A delivery robot carries a marker lamp and two ultrasonic sensors low on its rear left quarter. One piece must hold all three on the sloping belly; 50 are needed a year.

Measured from the robot's middle and the ground:
- The belly leans 39° from upright, its lower edge inward. At 331 mm up, its face lies 346.6 behind the middle on a bow of 1,762 radius, turns a 43.6 corner, and runs forward 213.6 from the middle plane.
- Lamp: 50 x 13 round-ended, 6 thick, 83.5 from the middle plane, square to the belly.
- Sensors: 16 mm diameter, 10 long, looking 5° above level. One is 40 from the middle plane and looks back; the other is in the corner and looks 30° outward.
- A 10 mm lead hole lies in the belly behind each.
- The body's edge is at 354 up. A matching piece starts at the middle plane.
- The wheel's axle is 240 behind the middle, and its tyre begins 231 from the middle plane. Above the wheel, at most 12 mm off the belly, for the tyre.
- Rain and sun.

The back has to follow a bow, a tight corner and a 39° slope at once, and only 50 are needed. Printing in PA12 powder makes that shape without a tool.

The bar is 26 mm high and 10 thick, which respects the tyre's 12 mm limit. It runs from the middle round the corner to a rounded end above the axle. Its back lies 0.2 mm off the belly for glue.

The lamp follows the slope, so a 4.5 mm deep pocket is enough and leaves it 1.5 proud. The sensors can't follow the slope, because they would look at the ground. Each gets a 21 mm round nacelle that stands out 24 mm along its own line of sight, with a 16.4 mm socket 10 deep and a wall of 2.3. A 5 mm hole behind each unit takes its leads to the hole in the belly.

The part in build123d (millimetres):

```python
"""Rear left light bar."""

import math
from build123d import *

BELLY_Z = 288
CREASE_Z = 364
BAND_Z = 607
REACH, HALF = 385, 252
BOW = {-1: 760, 1: 1800}
CORNER = {-1: 125, 1: 82}
DRAFT, BOND, GLUE_GAP = 1, 0.2, 3  # wall angle; glue line behind the bar; gap between the body's wall and the belly inside it
TUB_WALL = 2.7
CHINE = 66
BAR_Z, BAR_H, BAR_T = 331, 26, 10  # light bars
BAR_END = {-1: 255, 1: 238}
LAMP, LAMP_Y, BAR_POCKET = (50, 13), 85, 4.5
SONAR_D, SONAR_L, SONAR_Y, SONAR_ANGLE, SONAR_TILT = 16, 10, 40, 30, 5  # they look past the tyres, and a little above level
NACELLE_D, NACELLE_L = 21, 24  # round each sonar


def sin(a):
    return math.sin(math.radians(a))


def cos(a):
    return math.cos(math.radians(a))


def tan(a):
    return math.tan(math.radians(a))


def polar(r, a):
    return Vector(r * cos(a), r * sin(a))


def flank(y):
    """The plane at y whose sketch reads (x, z); it extrudes toward -y."""
    return Plane.XZ.offset(-y)


def rounded_line(rows, plane=Plane.XY):
    with BuildLine() as line:
        if len(rows) > 2:
            FilletPolyline(*[row[:2] for row in rows], radius=[row[2] for row in rows[1:-1]])
        else:
            Line(*rows)
    return plane * line.wire()


def corner_of(end):
    """Centre of that end's corner on the +y side, and the angle at which it meets the bow."""
    angle = math.degrees(math.asin((HALF - CORNER[end]) / (BOW[end] - CORNER[end])))
    return Vector(REACH - BOW[end] + (BOW[end] - CORNER[end]) * cos(angle), HALF - CORNER[end]), angle


def plan(inset=0):
    """The body's outline, anticlockwise from the rear end of the -y side."""
    ends = []
    for end in (1, -1):
        centre, angle = corner_of(end)
        side = [centre + polar(CORNER[end] - inset, a) for a in (90, (90 + angle) / 2, angle)]
        ends.append([p * end for p in [*[Vector(p.X, -p.Y) for p in side], Vector(REACH - inset, 0), *side[::-1]]])
    edges = []
    for here, there in (ends, ends[::-1]):
        edges += [Edge.make_three_point_arc(*here[k:k + 3]) for k in (0, 2, 4)] + [Edge.make_line(here[-1], there[0])]
    return Wire(edges)


def swept(rows, outline):
    """The faces of a side, given as rows (inset, z, corner radius), swept round an outline."""
    path = outline()
    return Shell.sweep(rounded_line(rows, Plane(path.position_at(0), x_dir=(0, 1, 0), z_dir=(1, 0, 0))), path).faces()


def level(row, outline):
    return Pos(0, 0, row[1]) * outline(row[0])


def sewn(*faces):
    return Solid(Shell(faces)).fix().clean()


def bowl(rows, outline=plan):
    return sewn(*swept(rows, outline), *[Face(level(row, outline)) for row in (rows[0], rows[-1])])


def facing(point, normal):
    """A place whose z points along normal and whose x is level."""
    return Plane(point, x_dir=Vector(0, 0, 1).cross(Vector(normal)), z_dir=normal).location


def on_bow(end, y, inset, z):
    angle = math.degrees(math.asin(y / BOW[end]))
    p = Vector(REACH - BOW[end], 0) + polar(BOW[end] - inset, angle)
    return facing((end * p.X, p.Y, z), (end * cos(angle), sin(angle), 0))


def on_corner(end, side, angle, inset, z):
    p = corner_of(end)[0] + polar(CORNER[end] - inset, angle)
    return facing((end * p.X, side * p.Y, z), (end * cos(angle), side * sin(angle), 0))


def wall_inset(z):
    """Inset of the body's upright wall."""
    return (BAND_Z - z) * tan(DRAFT)


TUMBLE = math.degrees(math.atan2(CHINE - wall_inset(CREASE_Z), CREASE_Z - BELLY_Z))  # of the belly's slope, from upright
PAN_OFFSET = TUB_WALL + GLUE_GAP


def belly_inset(z, offset=0):
    """Inset of the slope that lies offset inside the body's; the belly's face lies PAN_OFFSET inside."""
    return CHINE - (z - BELLY_Z) * tan(TUMBLE) + offset / cos(TUMBLE)


def bar_places(end, side):
    """Lamp and two sonars of one light bar, on the belly's outer face: the lamp is square to it, the sonars look outward and SONAR_TILT above level."""
    inset = belly_inset(BAR_Z, PAN_OFFSET)
    sonars = [on_bow(end, side * SONAR_Y, inset, BAR_Z), on_corner(end, side, SONAR_ANGLE, inset, BAR_Z)]
    return [on_bow(end, side * LAMP_Y, inset, BAR_Z) * Rot(TUMBLE, 0, 0), *[place * Rot(-SONAR_TILT, 0, 0) for place in sonars]]


LAMP_SEAT, SONAR_SEAT = Pos(0, 0, BAR_T - BAR_POCKET), Pos(0, 0, NACELLE_L - SONAR_L)
end = 1
side = -1

low, high = BAR_Z - BAR_H, BAR_Z + BAR_H
lamp, *sonars = bar_places(end, side)
with BuildPart() as bar:
    add(bowl([(belly_inset(z, PAN_OFFSET - BAR_T), z) for z in (low, high)]))
    with BuildSketch(flank(side * BOND)):
        with Locations((end * (BAR_END[end] + REACH / 2), BAR_Z)):
            SlotOverall(REACH, BAR_H)
    extrude(amount=-side * HALF, mode=Mode.INTERSECT)
    with BuildSketch(*sonars):
        Circle(NACELLE_D / 2)
    extrude(amount=NACELLE_L, both=True)
    add(bowl([(belly_inset(z, PAN_OFFSET - BOND), z) for z in (low - 1, high + 1)]), mode=Mode.SUBTRACT)
    with BuildSketch(lamp * LAMP_SEAT):
        SlotOverall(LAMP[0] + 0.4, LAMP[1] + 0.4)
    with BuildSketch(*[place * SONAR_SEAT for place in sonars]):
        Circle(SONAR_D / 2 + 0.2)
    extrude(amount=SONAR_L, mode=Mode.SUBTRACT)
    with Locations(lamp, *sonars):
        Cylinder(2.5, 2 * NACELLE_L, mode=Mode.SUBTRACT)

result = bar.part
```
